A 400 kVA transformer core has three upright limbs, 390 mm apart, and needs a member across their tops and another across their feet to close the magnetic path, 300 a year. Each limb is stacked in five steps to fill a 170 mm circle: strips 160, 145, 120, 90 and 50 mm wide, out to total stacks of 57, 88, 120, 144 and 162 mm; the outer limbs end in 45° mitres, and the middle one in a 90° point that reaches this member's centreline. The windings work at 7.2 V a turn and 50 Hz, idle losses count against the transformer's limit, and the whole stands in oil, squeezed between two steel channels whose bolts pass 510 mm from the middle.

The flux has to turn from the limbs into this member and back without a bottleneck, so it repeats the limbs' five steps. They add up to 205 cm². With 96% of that steel, 7.2 / (4.44 x 50 x 0.0205 x 0.96) gives 1.65 T, and the same holds in the limbs.

Grain-oriented steel carries flux with little loss only along its strip. Square joints would send it across the grain at the corners, so the ends are mitred at 45°. The widest sheets are 940 mm long on the outer edge and 620 mm on the inner. In the middle a 90° notch, half the strip's width deep, takes the point of the middle limb.

With mitres and notch in line through the whole stack, all the flux must cross an air gap at each. The 45° slant spreads the flux over 1.41 times the strip's section, but a gap of only 0.2 mm still takes 1.65 x 0.707 / (4π x 10⁻⁷) x 0.0002 = 186 ampere-turns, which adds to the idle current. So alternate sheets lie 8 mm to one side and 8 mm to the other, which laps the joints by 16 x 0.707 = 11 mm and makes the stack 956 mm long. Half the sheets run past each gap unbroken, and take most of the flux. The program draws them in layers about 4 mm thick; in the core they alternate one by one.

The limbs' designer is asked to match this. The outer limbs' sheets shift 8 mm up and down, so that their tips stand 8 mm past this member's edge. The middle limb's points are cut 8 mm off centre, the upper one to the other side than the lower.

There are no bolt holes. One of 17.5 mm would take 11% from the widest strips, and the clamping bolts pass 32 mm beyond the ends anyway.

The strips are sheared and notched on standard tools, all sheets of a step alike, and then stacked in turn with the limbs' sheets, which suits 300 pieces a year. Turned over, each sheet lies 8 mm the other way, as the shifted limbs need at their other end, so one piece serves top and bottom.

CAD program (CadQuery, mm):

```python
"""Yoke."""

import cadquery as cq

CORE_STEPS = ((160, 57), (145, 88), (120, 120), (90, 144), (50, 162))  # strip width, stack: 205 cm2 in a 170 circle, 1.65 T at 7.2 V a turn
LIMB_PITCH = 390
LAP_SHIFT, LAYER = 8, 4  # alternate sheets lie so far to either side; they are drawn in layers about so thick


def stacked(strip):
    """The core's five packets; strip gives one sheet's corners (y, z) from half its width. All ends are mitred.

    The layers lie to either side in turn, which laps the joints. Each stands for many sheets, which alternate one by one.
    """
    core, inner, shift = None, 0, LAP_SHIFT
    for width, stack in CORE_STEPS:
        count = round((stack / 2 - inner) / LAYER)
        thickness = (stack / 2 - inner) / count
        for _ in range(count):
            for side in (-1, 1):  # outward from the middle of the stack
                corners = [(along + side * shift, z) for along, z in strip(width / 2)]
                layer = cq.Workplane("YZ", origin=(side * inner, 0, 0)).polyline(corners).close().extrude(side * thickness)
                core = layer if core is None else core.union(layer)
            inner, shift = inner + thickness, -shift
    return core


y = LIMB_PITCH
yoke = stacked(lambda w: [(0, 0), (w, w), (y - w, w), (y + w, -w), (-y - w, -w), (w - y, w), (-w, w)])

result = yoke
```
